- Guides the floating cable where it leaves the top of a pool robot, so that it doesn't kink there.
- Cable: 8 mm round. It is threaded through before its plug is moulded on.
- Seat: a 16.4 mm hole in a 2.3 mm plastic wall, which is square to the cable. The hole runs through it 14° aslant, so it measures 16.9 mm fore and aft. Only the outside can be reached once the wall is fitted.
- The robot runs to and fro under the cable, which bends mostly fore and aft.
- A clamp further in takes the pull; this part sees only bending.
- Chlorinated water and sun.
- 30,000 a year.

The part has to be stiff at the wall and soft at the tip, so I make it a tapering sleeve in TPU, which bends often without cracking. It must be a black polyether grade: polyester ones break down in water, and unblackened ones in the sun. It stands 54 mm out of the wall and narrows from 23 mm at the collar to 13 mm at the tip. By its section the tip is 0.14 times as stiff as the sleeve just above the collar. A 17 mm tip would still be 0.62 times as stiff, and the cable would take its bend at the mouth.

Four slots, alternately in front and behind, cut down to 1 mm over the bore at the lowest slot and 0.8 mm at the highest. They let the sleeve curve fore and aft over its middle instead of folding at one place. A rib in the front of the groove, 3 mm wide and 1.5 mm high, keeps them in front and behind. Without it a twist of the cable could turn the sleeve, and turned a quarter, its slotted sections are a quarter to a half stiffer. The rib needs a notch in the hole's front edge, 3.4 mm wide and 1.8 mm deep, which I ask of the wall's designer; the sleeve doesn't seat properly without it.

It needs no fastener. A tapered barb of 20 mm squeezes through the 16.4 mm hole, and a groove 2.5 mm wide then holds the 2.3 mm wall between barb and collar. The barb's nose is 15.8 mm, so that it starts in the hole; a nose of 17.2 mm would be 0.8 mm over it. The sleeve has to be pressed into the wall before the cable is threaded: beside the cable the hole leaves 4.2 mm all round, and the barb is 5.4 mm thick.

The bore is 9.2 mm, opening to 10.4 mm at the tip, so the cable threads through easily. At the tip the cable bends over the bore's edge, and a square one would chafe it, so both edges of the tip are rounded by 0.6 mm. The mould splits lengthwise, and a long pin forms the bore.

CAD program (CadQuery, mm):

```python
"""Strain relief."""

import cadquery as cq

RELIEF_H = 54
CABLE_D = 8

bore = CABLE_D / 2 + 0.6
relief = (
    cq.Workplane("XZ")
    .polyline([
        (bore, -5), (7.9, -5), (10, -2.5), (8, -2.5), (8, 0), (11.5, 0),
        (11.5, 8), (9.4, 12), (6.5, RELIEF_H), (bore + 0.6, RELIEF_H),
    ])
    .close()
    .revolve(360, (0, 0, 0), (0, 1, 0))
    .edges(cq.selectors.BoxSelector((-1, -1, 7), (1, 1, 13)))
    .fillet(3)
    .faces(">Z")
    .edges()
    .fillet(0.6)
)

# rib in the front of the groove, for a notch in the hole's edge; it runs 0.2 into barb and collar
rib = cq.Workplane("XY").box(3, 2.5, 2.9, centered=(True, False, False)).translate((0, -9.5, -2.7))
relief = relief.union(rib)

# slots that let it bend
slot = (
    cq.Workplane("YZ", origin=(-15, 0, 0))
    .polyline([(5.9, 0), (12, -0.5), (12, 4.5), (5.9, 4)])
    .close()
    .extrude(30)
    .edges("|X and <Y")
    .fillet(1)
)
for angle, z in ((180, 21), (0, 28), (180, 35), (0, 42)):
    relief = relief.cut(slot.rotate((0, 0, 0), (0, 0, 1), angle).translate((0, 0, z)))

result = relief
```
